- Front half of the cover over the left shoulder-girdle link of an exoskeleton, close behind the patient. Only knocks and cleaning load it.
- Datum: link's axis on its drive's output face; x outward, y rearward, z up.
- Link plate: front face y 4, out to x 111, z −104 to 20. M3 threads in it at x 76 and 105, z −81.
- Upright drive at x 178, y 29: 80 mm across, down to z −146; cables leave its lower end and bend to the rear, down to z −149. It hangs in a shelf, z −68.5 to −89.5, with a round end of 43 mm radius and flanks that narrow inward to 48 mm at x 116; inward of x 144 the shelf reaches down to z −94. It has M3 threads in the edge at (145, −5, −73) and (208, −1, −73).
- Above the shelf an arm bracket turns and must stay free.
- A rear half meets this one at y 29.
- The fixed yoke, rear face y −0.5, fills the space in front of the link up to x 50. Below z −125 its neck reaches back to y 27, out to x 44. The link swings past it about the datum axis, 8° down and 22° up.
- 20 a year.

One shell has to join a flat box, a skirt round the shelf and a hanging drum. With 20 a year a mould is out of the question, so it is printed in PA12 and painted white.

It starts at x 50.2, just outside the yoke, and ends 0.2 mm short of the joint at y 29. When the link swings 8° down, the cover's lower inner corner passes behind the yoke: its face at y 1 stays 1.5 mm clear of the yoke's rear face, and its underside at z −116 stays 1.7 mm above the neck. The wall is 2.5 mm in general. Round the drive it is 1.7 mm, which keeps the drum at 84 mm across and leaves 0.3 mm to the housing. The drum closes at z −151, under the drive's end and its cables.

The skirt, 46 mm in radius, covers the shelf's edge and stops level with its top, below the turning bracket. Its lower edge rises toward the outside and is bevelled by 3 mm.

Four M3 button screws hold it, two in the plate and two in the shelf. Bosses 9 mm across reach down to the metal, so the screws don't bend the skin.

The part in build123d (millimetres):

```python
"""Left girdle front."""

import functools
import math
from build123d import *

# These three lines are in the machine's frame: x from its middle, y from the shoulder joint, z from the floor
SHOULDER_X, SHOULDER_Z = 228, 1042  # the shoulder joint's centre
J1_X, J1_Y = 50, 233  # output face of the link's drive, the part's datum
J2_Y, J2_Z = 262, 974  # output face of the upright drive
WALL, PRINT_EDGE = 2.5, 1  # of the printed covers, and the round on a printed edge that would run out sharp
GIRDLE_REACH = SHOULDER_X - J1_X
GIRDLE_FRONT = 4
GIRDLE_LOW = -104
GIRDLE_HUB_R = 36
GIRDLE_SCREWS = (76, 105)
SHELF_T = 25.5
SHELF_R = 43
SHELF_NECK = 62
SHELF_HALF = 24
SHELF_SCREW_Z = 5
SHELF_FLANK_SCREW = 20
GIRDLE_AXIS_Y, GIRDLE_AXIS_Z = J2_Y - J1_Y, J2_Z - SHOULDER_Z
BOX_HALF, BOX_END, BOX_TOP, BOX_LOW, BOX_SPLIT = 28, 119, 26, -116, 50
DUCT_AT, DUCT_ANGLE, DUCT_R = 46, 60, 16
SKIRT_R, SKIRT_TOP, SKIRT_LOW, J2_DRUM_R, J2_DRUM_L, J2_DRUM_WALL = 46, -68.5, -93, 42, 83, 1.7
SKIRT_BEVEL, SKIRT_BLEND = 3, 20  # along its lower edge, and where that edge turns down to the box
PLATE_GAP = 0.5
CLEAR = {2: 2.4, 2.5: 2.9, 3: 3.4, 4: 4.5, 5: 5.5, 6: 6.6, 8: 9, 10: 11}
COVER_SEAT = 1.5
DOWN = (Align.CENTER, Align.CENTER, Align.MAX)


def cos(a):
    return math.cos(math.radians(a))


def sin(a):
    return math.sin(math.radians(a))


def facing(at, way, x=None):
    """A place whose z points along way."""
    return Location(Plane(at, x_dir=x, z_dir=way))


def under(frame, places):
    return [frame * p for p in places]


def raised(places, height):
    return [p * Pos(0, 0, height) for p in places]


def drill(places, d, depth):
    with Locations(*places):
        Cylinder(d / 2, depth, align=DOWN, mode=Mode.SUBTRACT)


def block(x, y, z, mode=Mode.ADD):
    with Locations((min(x), min(y), min(z))):
        Box(abs(x[1] - x[0]), abs(y[1] - y[0]), abs(z[1] - z[0]), align=Align.MIN, mode=mode)


def outline(points, plane=Plane.XY):
    """A sketch through corners; a third number rounds the corner."""
    with BuildSketch(plane) as sketch:
        with BuildLine():
            Polyline(*[p[:2] for p in points], close=True)
        make_face()
        for x, y, *radius in points:
            if radius:
                fillet(sketch.vertices().sort_by_distance((x, y, 0))[0], radius[0])
    return sketch.sketch


def drum(radius, low, high, edge):
    """A can about z, its far edge rounded."""
    with BuildPart() as can:
        revolve(outline([(0, low), (radius, low), (radius, high, edge), (0, high)], Plane.XZ), Axis.Z)
    return can.part


def edges_round(builder, centre, radius):
    """The edges that lie on an upright cylinder."""
    return [e for e in builder.edges() if abs(math.dist(tuple(e @ 0.5)[:2], centre) - radius) < 0.01]


def cover_screws(places, skin, reach=16):
    """Bosses from the skin down to what the cover is screwed to, counterbored for M3 button heads."""
    for place in places:
        add(skin & Solid.make_cylinder(4.5, reach).moved(place))
    drill(raised(places, COVER_SEAT + reach), 6.2, reach)
    drill(raised(places, COVER_SEAT), CLEAR[3], COVER_SEAT + 1)


GIRDLE_SEAT = facing((GIRDLE_REACH, GIRDLE_AXIS_Y, GIRDLE_AXIS_Z), (0, 0, -1), (-1, 0, 0))
TONGUE_Z = GIRDLE_AXIS_Z - PLATE_GAP - SHELF_T / 2


def girdle_front_screws():
    return [facing((x, GIRDLE_FRONT, TONGUE_Z), (0, -1, 0)) for x in GIRDLE_SCREWS]


SHELF_SLOPE = math.degrees(math.atan2(SHELF_HALF, SHELF_NECK) + math.acos(SHELF_R / math.hypot(SHELF_NECK, SHELF_HALF)))  # where the flanks leave the round end


def shelf_screws(side):
    """In the shelf's front (-1) or rear (1) edge: one in the round end, one in the flank."""
    return [Rot(0, 0, side * a) * facing((SHELF_R, -side * along, SHELF_SCREW_Z), (1, 0, 0)) for a, along in ((135, 0), (SHELF_SLOPE, SHELF_FLANK_SCREW))]


def shelf_plan(grow=0, z=0):
    """About the upright drive's axis, x inward."""
    with BuildSketch(Plane.XY.offset(z)) as plan:
        Circle(SHELF_R + grow)
        half = [((SHELF_R + grow) * cos(SHELF_SLOPE), (SHELF_R + grow) * sin(SHELF_SLOPE)), (SHELF_NECK + grow, SHELF_HALF + grow, 4)]
        add(outline(half + [(x, -y, *r) for x, y, *r in half[::-1]]))
    return plan.sketch


@functools.cache
def girdle_body(inset):
    """The girdle's skin, or the room in it: a box, the skirt round the shelf, and the hanging drum."""
    on_axis, thin = Pos(GIRDLE_REACH, GIRDLE_AXIS_Y), J2_DRUM_WALL * bool(inset)
    with BuildPart() as box:
        with BuildSketch(Plane.XZ.offset(-GIRDLE_AXIS_Y)):
            add(outline([(0, BOX_TOP - inset), (-24 + inset, -26), (40 + inset, BOX_LOW + inset, 14), (BOX_END - inset, BOX_LOW + inset), (BOX_END - inset, BOX_TOP - inset, 8 - inset)]))
            Circle(GIRDLE_HUB_R + 4 - inset)
        extrude(amount=BOX_HALF - inset - 0.2 * bool(inset), both=True)
        if not inset:
            fillet(box.edges().filter_by(Plane.XZ).filter_by(lambda e: e.center().X > BOX_SPLIT and e.center().Z > 0 or abs(e.center().X - BOX_END) < 0.01), 5)
    with BuildPart() as skirt:
        with BuildSketch(Plane.XY.offset(BOX_LOW + inset)):
            with Locations(on_axis):
                Circle(SKIRT_R - inset)
            with Locations((BOX_END - 14, GIRDLE_AXIS_Y)):
                Rectangle(2, 2 * (BOX_HALF - inset) - 1)
            make_hull()
        extrude(amount=SKIRT_TOP - BOX_LOW - inset)
        extrude(outline([(BOX_END + 9 - inset, BOX_LOW), (BOX_END + 37 - inset, SKIRT_LOW + inset, SKIRT_BLEND + inset), (300, SKIRT_LOW + inset), (300, BOX_LOW)], Plane.XZ), 200, both=True, mode=Mode.SUBTRACT)
        if not inset:
            underside = skirt.faces().filter_by(lambda f: f.normal_at().Z < -0.1 and f.center().Z > BOX_LOW + 1)
            chamfer(underside.edges().filter_by(Axis.Y, reverse=True), SKIRT_BEVEL)
    with BuildPart() as body:
        add([box.part, skirt.part])
        add(drum(J2_DRUM_R - thin, 14, J2_DRUM_L - thin, 9 - inset).moved(GIRDLE_SEAT))
        riser = Pos(DUCT_AT * cos(DUCT_ANGLE), DUCT_AT * sin(DUCT_ANGLE))  # way for the cables behind the drum
        add(drum(DUCT_R - inset, 14 + inset, J2_DRUM_L - 0.5 - thin, 5 - inset).moved(GIRDLE_SEAT * riser))
        with BuildSketch(Plane(GIRDLE_SEAT).offset(15 + inset)):
            add(Face(Wire.make_circle(DUCT_R - 0.5 - inset)).moved(riser))
            with Locations((68, 12)):
                Circle(DUCT_R - 0.5 - inset)
            make_hull()
        extrude(amount=31 - 2 * inset)
    return body.part


def girdle_shell(mode, gap, screws, on_shelf):
    with BuildPart() as shell:
        add(skin := girdle_body(0))
        add(girdle_body(WALL), mode=Mode.SUBTRACT)
        block((BOX_SPLIT + gap, 400), (-100, GIRDLE_AXIS_Y - gap), (-300, 300), mode)
        bore = edges_round(shell, (GIRDLE_REACH, GIRDLE_AXIS_Y), J2_DRUM_R - J2_DRUM_WALL)
        fillet([e for e in bore if e.bounding_box().min.Z > BOX_LOW and e.bounding_box().max.Z > GIRDLE_LOW], PRINT_EDGE)  # the drum's mouth in the skirt's floor
        extrude(shelf_plan(0.4, -2).moved(GIRDLE_SEAT), 14, dir=(0, 0, -1), mode=Mode.SUBTRACT)
        block((BOX_END - WALL, BOX_END), (-100, 100), (SKIRT_TOP, SKIRT_TOP + WALL), Mode.SUBTRACT)  # the gap over the shelf ends square
        cover_screws(screws, skin, 2 * BOX_HALF)
        cover_screws(under(GIRDLE_SEAT, on_shelf), skin, 10)
        block((-100, BOX_SPLIT), (-100, GIRDLE_FRONT + 0.5), (-200, 200), Mode.SUBTRACT)
    return shell.part


@functools.cache
def make_left_girdle_front():
    return girdle_shell(Mode.INTERSECT, 0.2, girdle_front_screws(), shelf_screws(-1))


result = make_left_girdle_front()
```
